Needed: the rear wall of a welded control cabinet with a sloping desk, including both rear corners. People brush past it. Datum: deck surface, middle of the cabinet, outer face of the back.

- The side walls are 1.5 thick, have their outer faces 390 apart, and end 37 in front of the back's outer face.
- The floor plate inside has rear corners of radius 33.5.
- The desk's underside is 712.9 above the deck at the back face and rises forward at 29°.
- A filter fan needs a 125 square opening, centred 110 above the deck, with M4 screws on a 137 square.
- Spare cable ports: one of 20 in the middle and one of 6 at 39 to each side, all 223 up.
- 200 a year.

One sheet makes the back and both corners, so no seam runs down a corner that people brush against. It is 1.5 mm DC01, laser-cut flat and then rolled at both corners to an outer radius of 35, which lies round the floor's 33.5.

Each end runs 2 past the bend. That gives a short flat edge, in plane with the side wall, for the weld.

The top edge has to follow the desk. Across the back it is level, but round each corner it climbs with the 29° slope, by about 20. In the flat sheet this is a curve, which costs the laser nothing. The edge stays square to the sheet, as a laser leaves it.

The fan's opening has corners of radius 8 and four 4.5 holes. The ports are plain holes for rubber plugs until somebody needs them.

The part in CadQuery (millimetres):

```python
"""Cabinet back, drawn where it stands: the deck's surface is at z = 130, the back's outer face at y = 872, the middle of the cabinet at x = 0."""

import math
import cadquery as cq

DECK_Z = 130
SHEET, ROOF_Z, CABINET_W = 1.5, 1037, 390
SLOPE_Y = 525
BACK_Y = 872
SLOPE = 29
CORNER_R = 35
FAN_Z = 240
PORT_Z = 353
VENT_CUT = 125
CLEAR = {4: 4.5}
HALF = CABINET_W / 2


def grid(w, h, at=(0, 0), nx=2, ny=2):
    return [(at[0] + w * (i - (nx - 1) / 2), at[1] + h * (k - (ny - 1) / 2)) for i in range(nx) for k in range(ny)]


TAN, COS = math.tan(math.radians(SLOPE)), math.cos(math.radians(SLOPE))
BACK = cq.Plane(origin=(0, BACK_Y, 0), xDir=(-1, 0, 0), normal=(0, 1, 0))
WRAP_Y = BACK_Y - CORNER_R - 2  # seam between the sides and the back
VENT_SCREWS = grid(137, 137, (0, FAN_Z))
SPARE_PORTS = grid(78, 0, (0, PORT_Z), ny=1)


def under_slope(y, below=SHEET):
    return ROOF_Z - below / COS - (y - SLOPE_Y) * TAN


bend_x, bend_y = HALF - CORNER_R, BACK_Y - CORNER_R
wall, back = HALF - SHEET, BACK_Y - SHEET  # inner faces
panel = (
    cq.Workplane("XY", origin=(0, 0, DECK_Z))
    .moveTo(HALF, WRAP_Y)
    .lineTo(HALF, bend_y)
    .tangentArcPoint((bend_x, BACK_Y), relative=False)
    .lineTo(-bend_x, BACK_Y)
    .tangentArcPoint((-HALF, bend_y), relative=False)
    .lineTo(-HALF, WRAP_Y)
    .lineTo(-wall, WRAP_Y)
    .lineTo(-wall, bend_y)
    .tangentArcPoint((-bend_x, back), relative=False)
    .lineTo(bend_x, back)
    .tangentArcPoint((wall, bend_y), relative=False)
    .lineTo(wall, WRAP_Y)
    .close()
    .extrude(ROOF_Z)
)

# the top edge follows the console, square to the sheet
rim = [(HALF, WRAP_Y - 1, 0)]
for angle in range(0, 91, 15):
    a = math.radians(angle)
    rim.append((bend_x + CORNER_R * math.cos(a), bend_y + CORNER_R * math.sin(a), angle))
rim += [(-x, y, 180 - angle) for x, y, angle in rim[::-1]]

sections = []
for x, y, angle in rim:
    a = math.radians(angle)
    out = cq.Vector(math.cos(a), math.sin(a), 0)
    plane = cq.Plane(origin=(x, y, under_slope(y)), xDir=out, normal=out.cross(cq.Vector(0, 0, 1)))
    sections.append(cq.Workplane(plane).rect(10, ROOF_Z, centered=(True, False)).val())
panel = panel.cut(cq.Workplane(obj=cq.Solid.makeLoft(sections, True)))

vent = (
    cq.Workplane(BACK)
    .center(0, FAN_Z)
    .rect(VENT_CUT, VENT_CUT)
    .extrude(-SHEET)
    .edges("|Y")
    .fillet(8)
)

result = (
    panel.cut(vent)
    .copyWorkplane(cq.Workplane(BACK))
    .pushPoints(VENT_SCREWS)
    .circle(CLEAR[4] / 2)
    .cutBlind(-SHEET)
    .pushPoints([(0, PORT_Z)])
    .circle(20 / 2)
    .cutBlind(-SHEET)
    .pushPoints(SPARE_PORTS)
    .circle(6 / 2)
    .cutBlind(-SHEET)
)
```
